Please design the piece that carries one motor at the end of a drone's arm. Datum: the motor's axis where it meets the motor's flat underside; x runs along the arm.

- Motor: foot 44 mm across, four M4 threads, 7 deep, on a 36 mm circle, at 45 degrees to the arm.
- Two upright plates, 6 mm thick, stand across the arm with their inner faces at x = ±22. Each has 3.4 mm holes at 25 mm either side of the arm's centreline, 3 mm below the datum.
- A 10 mm rod runs along the arm between the plates; its top is 21 mm below the datum.

The rotor pulls with up to 78 N along its axis and twists with 2.5 N m. It works outdoors, with constant vibration. We need 160 a year.

The seat bridges two plates 44 mm apart and must take screws from two directions. I mill it from 6061 aluminium, 6 mm thick, and anodise it.

The thickness comes from the side screws. An M3 thread in the edge, 3 mm below the top, leaves 1.5 mm of metal above and below. Each thread is 8 mm deep. The four share 78 N, about 20 N each, and the torque adds 2.5 / (4 × 0.033) = 19 N.

Bending is slight. 78 N in the middle of 44 mm gives 858 N mm; the section beside the centre hole, 36 x 6 mm, sees 4 MPa.

The seat is 58 mm wide, so 4 mm remain outside each side screw's centre. Between its feet the edge steps back 4 mm, so it bears on the plates only beside the screws. Four 4.5 mm holes take the motor's screws from below. A 22 mm hole in the middle saves 6 g.

The part in CadQuery (millimetres):

```python
"""Motor seat."""

import math
import cadquery as cq

M4_CLEAR = 4.5
SEAT_LENGTH = 44
SEAT_WIDTH = 58
SEAT_THICK = 6
SEAT_HOLE = 22
CROSS_T = 25
CROSS_THREAD = 8
MOTOR_PCD = 36
SIDES = (1, -1)


def motor_screws():
    return [(x * MOTOR_PCD / 2 / math.sqrt(2), y * MOTOR_PCD / 2 / math.sqrt(2)) for x in SIDES for y in SIDES]


x, y = SEAT_LENGTH / 2, SEAT_WIDTH / 2
right = [(x, -y), (x, 9 - y), (x - 4, 13 - y), (x - 4, y - 13), (x, y - 9), (x, y)]
left = [(-px, py) for px, py in reversed(right)]

seat = (
    cq.Workplane("XY")
    .polyline(right + left)
    .close()
    .extrude(-SEAT_THICK)
    # waist corners, then shoulders, then the outer corners
    .edges("|Z")
    .filter(lambda e: abs(e.Center().y) < y - 12)
    .fillet(4)
    .edges("|Z")
    .filter(lambda e: abs(abs(e.Center().y) - (y - 9)) < 0.1)
    .fillet(2)
    .edges("|Z and (>Y or <Y)")
    .fillet(0.5)
    .faces(">Z")
    .workplane(origin=(0, 0, 0))
    .hole(SEAT_HOLE)
    .faces(">Z")
    .workplane(origin=(0, 0, 0))
    .pushPoints(motor_screws())
    .hole(M4_CLEAR)
)

# cross screw holes, in from both ends
for a in SIDES:
    seat = seat.cut(
        cq.Workplane("YZ", origin=(a * x, 0, -SEAT_THICK / 2))
        .pushPoints([(b * CROSS_T, 0) for b in SIDES])
        .circle(3 / 2)
        .extrude(-a * CROSS_THREAD)
    )

result = seat
```
